In a fan on a firefighting robot, this part clamps a washer against the end of a shaft assembly and holds a sheet-metal cap in front of it; a second one does the same on the fixed motor. Measured from the washer's outer face, the cap's inner clamping washer must sit at 161 mm. The washer is 6.35 mm thick with a 13.5 mm hole. Behind it an M12 thread begins 6.4 mm deep on the motor and 10.4 mm deep on the shaft, and is 22 mm long. The cap is fixed by an M10 × 20 screw through an 8 mm stack. It weighs 1.1 kg, turns at 2,600 rpm, and loads the post with up to 19 N m when the robot pivots. Spray reaches it. Make 24 a year.

Hexagon bar of 304, 22.2 mm across flats, gives spanner flats over the whole length and needs no paint in the spray. Each post is turned in one piece: a stud at one end and a tapped hole at the other.

The hexagon is 161 mm long. The M12 stud is 25 mm long, so it finds 14.6 mm of thread in the shaft, 1.2 diameters, and does not bottom in either place. The M10 hole is tapped 20 mm deep for the 12 mm that the screw enters.

The 19 N m must not work the stud loose. Tightened to 10 kN, the post's shoulder stays shut up to about 10 kN × 22.2 mm / 8 = 28 N m, so the wide face carries the bending and not the thread. It must not be tightened much further: with the twist of tightening, 10 kN puts about 150 MPa in the stud, and soft 304 yields near 200 MPa.

CAD program (FreeCAD, mm):

```python
"""Cap post."""

import math

import FreeCAD as App
import Part
from FreeCAD import Vector

PITCH = {3: 0.5, 6: 1, 8: 1.25, 10: 1.5, 12: 1.75, 16: 2, 20: 2.5}  # ISO 261
POST_L = 161
POST_AF = 22.225


def tapped(d, depth):
    """A blind tapped hole down from z = 0, with the drill's run-out below the thread."""
    drilled = depth + 3 * PITCH[d]
    thread = Part.makeCylinder(d / 2, depth, Vector(0, 0, -depth))
    drill = Part.makeCylinder(round(d - PITCH[d], 1) / 2, drilled, Vector(0, 0, -drilled))
    return thread.fuse(drill).removeSplitter()


def rims(shape, z, *diameters):
    """The circular edges of these diameters at height z."""
    circles = [e for e in shape.Edges if isinstance(e.Curve, Part.Circle) and abs(e.CenterOfMass.z - z) < 0.01]
    return [e for e in circles if any(abs(2 * e.Curve.Radius - d) < 0.005 for d in diameters)]


POST_STUD = 25


def make_cap_post():
    """Clamps a washer on the end of the shaft or the motor, and carries a cap; z = 0 on the washer's outer face."""
    r = POST_AF / 2 / math.cos(math.pi / 6)
    corners = [Vector(r * math.cos(i * math.pi / 3), r * math.sin(i * math.pi / 3), 0) for i in range(6)]
    hexagon = Part.Face(Part.makePolygon(corners + corners[:1]))
    post = hexagon.extrude(Vector(0, 0, POST_L))
    stud = Part.makeCylinder(12 / 2, POST_STUD, Vector(0, 0, -POST_STUD))
    stud = stud.makeChamfer(1.2, rims(stud, -POST_STUD, 12))
    post = post.fuse(stud).removeSplitter()
    return post.cut(tapped(10, 20).translated(Vector(0, 0, POST_L)))


result = make_cap_post()
Part.show(result)
```
